A small motor drives each disc of a window cleaning robot through this worm at 8,000 rpm, with 15 mN m running and 27 mN m at most. Along the motor's axis from its front face, its 2.3 mm shaft ends at 11.5 mm, the worm wheel's centre is at 18 mm, a 3 x 7 x 3 mm ball bearing sits at 29.8 to 32.8 mm, and the casing closes at 35.2 mm. The acetal wheel is 6 mm wide, with 35 teeth of normal module 0.8 at 20° and a 16° right-hand helix; its axis passes 17.47 mm away, and the reduction is 17.5 to 1. The motor's shaft floats endwise, so the bearing must take the thrust of 13 N, 23 N at a jam, both ways. The mesh is greased, and 100,000 worms are needed a year.

A reduction of 17.5 on 35 teeth means two starts, and the wheel's 16° helix then sets a pitch diameter of 5.8 mm. Brass runs well against greased acetal, and C360 cuts cleanly, so thread, journal and groove are turned in one chucking and stay true to each other.

The thread is 9 mm long. The wheel's teeth touch it over 4.2 mm at most (2 x 0.8 / tan 20° x cos 16°), midway along it, so it has over 2 mm to spare at each end. A 4 mm run-out separates it from the 5 mm hub. The bore is 2.28 mm, a press fit on the motor shaft, and stops 1 mm short of the thread so that the thread's root stays solid.

At the free end a 3.7 mm neck steps down to the 3 mm journal and bears on the bearing's inner ring. A clip in a 1.9 mm groove behind the bearing takes the thrust the other way: 23 N on that section is 8 MPa.

The part in build123d (millimetres):

```python
"""Worm. From the motor's end: hub, run-out, two-start thread, neck, journal and clip groove.

It is drawn along z; z = 0 is the hub's end, 3.5 mm in front of the motor's front face.
IDLER_X (the worm wheel's centre), THRUST_X (the bearing) and WORM_X (the hub's end) are measured along the motor's axis from the disc's axis.
"""

import math
from build123d import *

DRAFT = 1
SPUR_M = 0.7
GEAR_TEETH = 78
PINION_TEETH = 12
WORM_M = 0.8
WORM_STARTS = 2
WORM_PITCH_D = 5.8
PRESSURE_ANGLE = 20
WORM_BACKLASH = 0.08
LEAD_ANGLE = math.degrees(math.asin(WORM_STARTS * WORM_M / WORM_PITCH_D))
WORM_PITCH = math.pi * WORM_M / math.cos(math.radians(LEAD_ANGLE))
WORM_LEAD = WORM_STARTS * WORM_PITCH
WORM_HUB_L, WORM_HUB_D, WORM_RUN_OUT, WORM_L = 6, 5, 4, 9
WORM_BORE, WORM_BORE_L = 2.28, 9
IDLER_ANGLE = 58.5              # of the worm wheel's centre about the disc's axis, from the way the motor's shaft points
SPUR_CENTRES = SPUR_M * (GEAR_TEETH + PINION_TEETH) / 2
IDLER_X = SPUR_CENTRES * math.cos(math.radians(IDLER_ANGLE))
THRUST_BORE = 3
THRUST_W = 3
THRUST_X = IDLER_X + 11.8
WORM_CLIP_D, WORM_CLIP_T, WORM_END = 1.9, 0.5, 1.6                          # DIN 6799 groove; length beyond the bearing
WORM_X = IDLER_X - WORM_L / 2 - WORM_RUN_OUT - WORM_HUB_L
UP = (Align.CENTER, Align.CENTER, Align.MIN)


def lean(height, angle=DRAFT):
    """How far a drafted face moves in over that height."""
    return abs(height) * math.tan(math.radians(angle))


def rounds(points, root, tip, d, draft=0.0, mode=Mode.ADD):
    """Posts or holes along z, d across at height tip and wider by the draft toward height root."""
    wide, high = d / 2 + lean(tip - root, draft), abs(tip - root)
    with Locations([(x, y, min(root, tip)) for x, y in points]):
        if not draft:
            Cylinder(d / 2, high, align=UP, mode=mode)
        else:
            Cone(*((wide, d / 2) if tip > root else (d / 2, wide)), high, align=UP, mode=mode)


def holes(points, root, tip, d, draft=0.0):
    rounds(points, root, tip, d, draft, Mode.SUBTRACT)


def section(corners, plane=Plane.XZ):
    """A face through corners (u, v), or (u, v, radius) where one is rounded."""
    with BuildSketch() as outline:
        Polygon(*[c[:2] for c in corners], align=None)
        for u, v, radius in (c for c in corners if len(c) == 3 and c[2] > 0):
            fillet(outline.vertices().sort_by_distance((u, v, 0))[0], radius)
    face = outline.face()
    return plane * (face if face.normal_at().Z > 0 else -face)


WORM_FLANK = math.degrees(math.atan(lean(1, PRESSURE_ANGLE) / math.cos(math.radians(LEAD_ANGLE))))      # in a plane through the axis
WORM_ROOT_R, WORM_TIP_R = WORM_PITCH_D / 2 - 1.25 * WORM_M, WORM_PITCH_D / 2 + WORM_M
WORM_ROOT_W, WORM_NECK_R = WORM_PITCH / 2 + WORM_BACKLASH - 2 * lean(1.25 * WORM_M, WORM_FLANK), WORM_ROOT_R - 0.05
WORM_THREAD_Z, WORM_JOURNAL_Z = WORM_HUB_L + WORM_RUN_OUT, THRUST_X - WORM_X
WORM_GROOVE_Z = WORM_THREAD_Z - WORM_LEAD / 2       # where the first groove's middle crosses +x
WORM_CLIP_Z, WORM_TOP = WORM_JOURNAL_Z + THRUST_W, WORM_JOURNAL_Z + THRUST_W + WORM_END

out, end, neck, journal = WORM_TIP_R + 0.1, WORM_THREAD_Z + WORM_L, WORM_NECK_R, THRUST_BORE / 2
mouth, groove_top = WORM_ROOT_W / 2 + lean(out - WORM_ROOT_R, WORM_FLANK), WORM_CLIP_Z + WORM_CLIP_T + 0.05
with BuildLine() as path:
    Helix(WORM_LEAD, WORM_LEAD, WORM_PITCH_D / 2)
with BuildPart() as groove:
    sweep(section([(WORM_ROOT_R, -WORM_ROOT_W / 2), (out, -mouth), (out, mouth), (WORM_ROOT_R, WORM_ROOT_W / 2)]), path.line, is_frenet=True)
with BuildPart() as worm:
    revolve(section([(0, 0), (WORM_HUB_D / 2, 0), (WORM_HUB_D / 2, WORM_HUB_L), (neck, WORM_HUB_L), (neck, WORM_THREAD_Z), (WORM_TIP_R, WORM_THREAD_Z), (WORM_TIP_R, end), (neck, end),
                     (neck, WORM_JOURNAL_Z), (journal, WORM_JOURNAL_Z), (journal, WORM_CLIP_Z), (WORM_CLIP_D / 2, WORM_CLIP_Z), (WORM_CLIP_D / 2, groove_top), (journal, groove_top),
                     (journal, WORM_TOP - 0.3), (journal - 0.3, WORM_TOP), (0, WORM_TOP)], Plane.YZ), Axis.Z)
    for turn in range(math.ceil(WORM_L / WORM_LEAD) + 1):
        with Locations((0, 0, WORM_GROOVE_Z + turn * WORM_LEAD)), PolarLocations(0, WORM_STARTS):
            add(groove.part, mode=Mode.SUBTRACT)
    holes([(0, 0)], 0, WORM_BORE_L, WORM_BORE)
    holes([(0, 0)], 0, 0.3, WORM_BORE, 45)

result = worm.part
```
